If a robot's elbow overruns, a soft aluminium tube folds and takes the blow. This piece holds the foot of that tube on the elbow casing.

Datum: z = 0 on the casing's milled pad; x along the tube; y from the elbow axis. This is the piece at the lower end of the range. The one at the upper end is turned half round: its y starts 263 mm from the elbow axis and runs toward it, so its tube lies 124 mm from that axis.

- Tube: 20 mm outside, 70 mm long, axis at y = 139, z = 13, foot at x = −36. An M6 screw passes through its floor.
- Casing: two M8 threads at x = −38 and −6, both at y = 116. A milled shoulder at x = −52 stands 9 mm above the pad, from y = 114 to 156 at the upper end of the range and from y = 104 to 156 at the lower.
- Load: up to 21 kN along the tube, toward the shoulder.

The casing is cast aluminium. After a blow the tube is renewed, and this piece must be fit to stay. Two per robot, one for each end of the range, 800 a year.

The blow should go straight from the tube into the shoulder and not through the screws. So the part is an L: a wall behind the tube whose back bears on the shoulder, and a foot beside the tube for the two M8 screws. I mill it from C45 bar, so that it outlasts the tube, and paint it.

The wall is 18 mm thick and 47 mm wide. Its back corner is rounded by 2 mm, so it meets the shorter shoulder over about 37 × 9 mm, which gives 21,000 / 333 = 63 MPa on the aluminium.

The tube pushes at z = 13, above the shoulder, and tries to lift the foot's front end. The foot is therefore 60 mm long, with the second screw far forward.

A seat 20.5 mm across and 2 mm deep keeps the tube's foot in place. The M6 thread behind it runs through the remaining 16 mm. The block is 28 mm high, and the M8 heads are sunk 8 mm into it.

CAD program (OpenSCAD, mm):

```openscad
// J3 stop.

$fn = 96;
eps = 0.01;

CLEARANCE = 9;     // M8, ISO 273 medium
COUNTERBORE = 15;  // M8, DIN 974

CASE_Y = -92;
J3_CRUSH = [17, 20, 70];  // bore, diameter, width; folds at about 15 kN and takes 170 J in 5 degrees
CRUSH_SCREW = 6;
CRUSH_Y = -105;
J3_STOP_R = 139;
J3_CRUSH_FOOT = 36;
J3_STOP_BACK = -52;
J3_STOP_HIGH = 28;
// Corners: x, y, radius
J3_STOP_OUTLINE = [
    [J3_STOP_BACK, 106, 2],
    [8, 106, 4],
    [8, 126, 4],
    [2 - J3_CRUSH_FOOT, 126, 8.5],
    [2 - J3_CRUSH_FOOT, 153, 2],
    [J3_STOP_BACK, 153, 2]
];
J3_STOP_SCREWS = [[-38, 116], [-6, 116]];
J3_STOP_GRIP = 20;  // between the screw heads and the tapped face
J3_CRUSH_AT = [J3_STOP_R, CASE_Y - CRUSH_Y];  // y, z

function xy(p) = [p[0], p[1]];
function unit(v) = v / norm(v);

// Arc at a square corner, inner or outer
function arc(before, here, after) =
    let (
        back = unit(xy(before) - xy(here)),
        ahead = unit(xy(after) - xy(here)),
        r = here[2],
        centre = xy(here) + r * (back + ahead),
        steps = $fn / 4
    )
    [for (i = [0 : steps])
        centre - r * (ahead * cos(90 * i / steps) + back * sin(90 * i / steps))];

module rounded(outline) {
    n = len(outline);
    polygon([
        for (i = [0 : n - 1])
            each arc(outline[(i + n - 1) % n], outline[i], outline[(i + 1) % n])
    ]);
}

module fixing_screw() {
    translate([0, 0, -eps])
        cylinder(d = CLEARANCE, h = J3_STOP_HIGH + 2 * eps);
    translate([0, 0, J3_STOP_GRIP])
        cylinder(d = COUNTERBORE, h = J3_STOP_HIGH - J3_STOP_GRIP + eps);
}

// Seat and screw hole of the crush tube, along +X from the seat's floor
module crush_tube_seat() {
    through = -J3_STOP_BACK - J3_CRUSH_FOOT;
    rotate([0, 90, 0]) {
        cylinder(d = J3_CRUSH[1] + 0.5, h = 11);
        translate([0, 0, -through - eps])
            cylinder(d = CRUSH_SCREW, h = through + 2 * eps);
    }
}

module j3_stop() {
    difference() {
        linear_extrude(J3_STOP_HIGH)
            rounded(J3_STOP_OUTLINE);

        for (p = J3_STOP_SCREWS)
            translate(p)
                fixing_screw();

        translate([-J3_CRUSH_FOOT, J3_CRUSH_AT[0], J3_CRUSH_AT[1]])
            crush_tube_seat();
    }
}

j3_stop();
```
